Seven removable polypropylene strips stand 25 mm apart in this pill organizer tray, which names their days and is carried full by one edge. From a strip's underside, mid-length and bay centreline, its rim is 20 mm up and reaches 52.8 mm to each end, 11.95 mm back and 9.45 mm forward, its long sides leaning in 2° downward; 90° V keys, 0.8 mm proud, run from 12 mm up to the rim, two at one end 6 mm either side of the centreline and one on it at the other, and a central lug, 4 mm long, reaches 10.35 mm forward at 8 mm height, below a shoulder at 55° to the way out. The tray must hold a strip against a 7 N lift at its front yet free it at 3 to 15 N; 200,000 a year are used indoors.

The lug needs a spring that gives about 0.6 mm, then rests. I mould the tray in ABS with a staple before each strip, 20 mm long, 1.2 mm thick and 10.5 mm high. A window up through the floor forms its bar's underside without a slide. On a rigid root it would strain 3 x 1.2 x 0.6 / (2 x 8²) = 1.7%; the floor gives too, and I estimate 1%, to be tested.

Ribs 11 mm high back six strips, and the end wall the seventh. Lifted at its front, a strip comes free at an estimated 3.5 to 10 N, so the 7 N can be missed. A straight pull can need 21 N, a miss, but a push through the 35 x 14.5 mm floor slots takes 7 to 14 N.

The key grooves have 0.25 mm of play, and the 1.5 mm wall bulges round them to keep its thickness. A ledge 7.3 mm beyond the wall carries the day names and serves as the handle. Blank, it wouldn't name a single day, so the first three letters of each day stand beside its bay, 5 mm high and 0.3 mm proud. A name is 11.9 mm long, too long to run across the ledge, so the names run along it and read from Sunday to Saturday with the ledge at the far side.

CAD program (CadQuery, mm):

```python
"""Tray. An open box with a day ledge and seven bays, each with a staple and two finger slots.

The origin is the middle of the tray's underside. A strip's underside lies TRAY_T above it, with its bay's centreline at y = BAY_Y and its back toward +Y.
"""

from math import radians, sqrt, tan
import cadquery as cq

DAYS = ["Sunday", "Monday", "Tuesday", "Wednesday", "Thursday", "Friday", "Saturday"]
DOSES = ["bed", "evening", "noon", "morning"]
DAY_PITCH, CELL_PITCH = 25, 26.4
BAY_Y = [((len(DAYS) - 1) / 2 - i) * DAY_PITCH for i in range(len(DAYS))]
DRAFT, SIDE_DRAFT, RIB_DRAFT, SHUT_OFF_DRAFT = 1, 2, 0.5, 3  # degrees
SIDE_SLOPE, RIB_SLOPE, SHUT_OFF_SLOPE = (tan(radians(a)) for a in (SIDE_DRAFT, RIB_DRAFT, SHUT_OFF_DRAFT))
LID_W = 23.9
LIP_W = 2.5
STRIP_L = len(DOSES) * CELL_PITCH
STRIP_H = 20
BACK, FRONT = LID_W / 2, LIP_W - LID_W / 2
KEY_OUT, KEY_R, KEY_SPACING = 0.8, 0.5, 12
KEYS = [(-1, -KEY_SPACING / 2), (-1, KEY_SPACING / 2), (1, 0)]  # (end, y): the strip fits one way round only
DETENT_H, DETENT_PLAY = 8, 0.1
LUG_OUT = 0.9
HOLD = 55  # degrees from the way out
HOLD_SLOPE = tan(radians(HOLD))
STAPLE_L, STAPLE_T, STAPLE_H, WINDOW_L = 20, 1.2, 10.5, 5
STAPLE_Y = FRONT - DETENT_PLAY - STAPLE_T / 2
TRAY_L, TRAY_R, LEDGE_W, LEDGE_R = 177, 3.5, 7.3, 1.2
LETTER_H, LETTER_W, LETTER_PITCH, LETTER_OUT, PEN = 5, 3.3, 4.3, 0.3, 0.7  # a tapered cutter engraves the mould and gives the draft
LETTERS = {  # strokes from key to key of a number pad, with 7 at the top left
    "A": "1793 46", "D": "178621", "E": "9713 46", "F": "971 46", "H": "71 46 93", "I": "82", "M": "17593",
    "N": "1739", "O": "17931", "R": "179643", "S": "974631", "T": "79 82", "U": "7139", "W": "71539",
}
TRAY_H, TRAY_T, FLOOR_R, PLAY = 18, 1.5, 0.4, 0.25
TRAY_W = STRIP_L + 2 * (PLAY + TRAY_T)
BULGE_OUT, BULGE_R = 1.1, 1.2
SLOT_L, SLOT_W = 35, 14.5
RIB_T, RIB_H, RIB_R = 1.1, 11, 0.4
RIB_Y = BACK - (STRIP_H - RIB_H) * SIDE_SLOPE + DETENT_PLAY - RIB_H * RIB_SLOPE  # foot of the face that backs a strip
DIMPLE_D, DIMPLE_H, STUB_D, STUB_H = 9, 0.5, 4.2, 0.45  # the sprue's stub stays clear of the table


def rounded(length, width, radius, angle=0):
    """A rectangle with round corners."""
    return cq.Sketch().rect(length, width, angle).vertices().fillet(radius)


def v_rib(reach, tip_r, height):
    """An upright rib or groove that hangs from the origin, with square flanks and a round tip that reaches so far along x."""
    side = sqrt(2) * (reach - tip_r) + 2 * tip_r
    return cq.Workplane("XY").placeSketch(rounded(side, side, tip_r, 45)).extrude(-height, taper=DRAFT)


def detent_block(outline, length, taper):
    """A side view drawn from the front wall at the detent's height, so long there, with ends that lean in upward by the taper."""
    origin = (0, FRONT, DETENT_H)
    reach = 2 * DETENT_H
    lean = reach * tan(radians(taper))
    low, high = length / 2 + lean, length / 2 - lean
    ends = (
        cq.Workplane("XZ", origin=origin)
        .polyline([(-low, -reach), (low, -reach), (high, reach), (-high, reach)])
        .close()
        .extrude(length, both=True)
    )
    return cq.Workplane("YZ", origin=origin).polyline(outline).close().extrude(length, both=True).intersect(ends)


def window():
    """The opening that runs up through the floor between a staple's legs, and bevels the underside of its bar."""
    floor, outer = -DETENT_H - TRAY_T, -DETENT_PLAY - STAPLE_T
    lean = -floor * SHUT_OFF_SLOPE
    return detent_block([(lean, floor), (0, LUG_OUT / HOLD_SLOPE + DETENT_PLAY), (-LUG_OUT, DETENT_PLAY), (outer, DETENT_PLAY),
                         (outer - lean, floor)], WINDOW_L, SHUT_OFF_DRAFT)


def place(body, points):
    """Copies of a body at the points."""
    return cq.Workplane("XY").pushPoints(points).eachpoint(lambda loc: body.val().moved(loc))


def stroke(start, end):
    """A square pen's stroke from point to point."""
    (x0, y0), (x1, y1) = sorted([start, end])
    a = PEN / 2
    b = a if y1 > y0 else -a
    outline = [(x0 - a, y0 - b), (x0 + a, y0 - b), (x1 + a, y1 - b), (x1 + a, y1 + b), (x1 - a, y1 + b), (x0 - a, y0 + b)]
    return cq.Workplane("XY").polyline(outline).close().extrude(LETTER_OUT)


def day_name(day):
    """The first three letters of a day, which read toward -Y with their tops toward +X."""
    strokes = cq.Workplane("XY")
    for i, letter in enumerate(day[:3].upper()):
        for line in LETTERS[letter].split():
            keys = [int(key) - 1 for key in line]
            points = [((k // 3 - 1) * (LETTER_H - PEN) / 2, (1 - i) * LETTER_PITCH - (k % 3 - 1) * (LETTER_W - PEN) / 2)
                      for k in keys]
            for start, end in zip(points, points[1:]):
                strokes.add(stroke(start, end))
    return strokes.combine()


rim, floor = cq.Plane.XY((0, 0, TRAY_H)), cq.Plane.XY((0, 0, TRAY_T))
staples = (
    cq.Workplane(floor)
    .pushPoints([(0, y + STAPLE_Y) for y in BAY_Y])
    .rect(STAPLE_L, STAPLE_T)
    .extrude(STAPLE_H, taper=RIB_DRAFT)
    .edges(">Z")
    .fillet(RIB_R)
)
# A rib from wall to wall backs each strip against its staple; the end wall backs the first
ribs = (
    cq.Workplane(floor)
    .pushPoints([(0, y + RIB_Y + RIB_T / 2) for y in BAY_Y[1:]])
    .rect(TRAY_W, RIB_T)
    .extrude(RIB_H, taper=RIB_DRAFT)
    .edges(">Z")
    .fillet(RIB_R)
)
hollow = (
    cq.Workplane(rim)
    .placeSketch(rounded(TRAY_W - 2 * TRAY_T, TRAY_L - 2 * TRAY_T, TRAY_R - TRAY_T))
    .extrude(TRAY_T - TRAY_H, taper=DRAFT)
    .cut(staples)
    .cut(ribs)
    .edges("<Z")
    .fillet(FLOOR_R)
)
part = (
    cq.Workplane(rim)
    .placeSketch(rounded(TRAY_W, TRAY_L, TRAY_R))
    .extrude(-TRAY_H, taper=DRAFT)
    .edges("<Z")
    .fillet(FLOOR_R + TRAY_T)
)
# Day ledge
ledge = (
    cq.Workplane("XY", origin=(TRAY_W / 2 + (LEDGE_W - TRAY_R - LEDGE_R) / 2, 0, TRAY_H))
    .placeSketch(rounded(LEDGE_W + TRAY_R + LEDGE_R, TRAY_L, LEDGE_R))
    .extrude(-TRAY_T, taper=DRAFT)
)
part = part.union(ledge)
# Day names, each beside its bay
for day, bay in zip(DAYS, BAY_Y):
    part = part.union(place(day_name(day), [((TRAY_W + LEDGE_W) / 2, bay, TRAY_H)]))
# Key grooves, round which the wall bulges
key_points = [(end * STRIP_L / 2, bay + y, TRAY_H) for bay in BAY_Y for end, y in KEYS]
bulge = v_rib(PLAY + TRAY_T + BULGE_OUT, BULGE_R, TRAY_H - TRAY_T - FLOOR_R)
groove = v_rib(KEY_OUT + PLAY, KEY_R + PLAY, TRAY_H - 2 * TRAY_T)
part = part.union(place(bulge, key_points)).cut(place(groove, key_points))
part = part.cut(hollow).cut(place(window(), [(0, y, TRAY_T) for y in BAY_Y]))
# Finger slots
slots = (
    cq.Workplane(floor)
    .rarray(2 * CELL_PITCH, DAY_PITCH, 2, len(DAYS))
    .slot2D(SLOT_L, SLOT_W)
    .extrude(-TRAY_T, taper=DRAFT)
)
part = part.cut(slots)
# Gate dimple and stub
dimple = cq.Workplane(obj=cq.Solid.makeCone(DIMPLE_D / 2, DIMPLE_D / 2 - 2 * DIMPLE_H, DIMPLE_H))
stub = cq.Workplane("XY", origin=(0, 0, DIMPLE_H)).circle(STUB_D / 2).extrude(-STUB_H, taper=SIDE_DRAFT)

result = part.cut(dimple).union(stub)
```
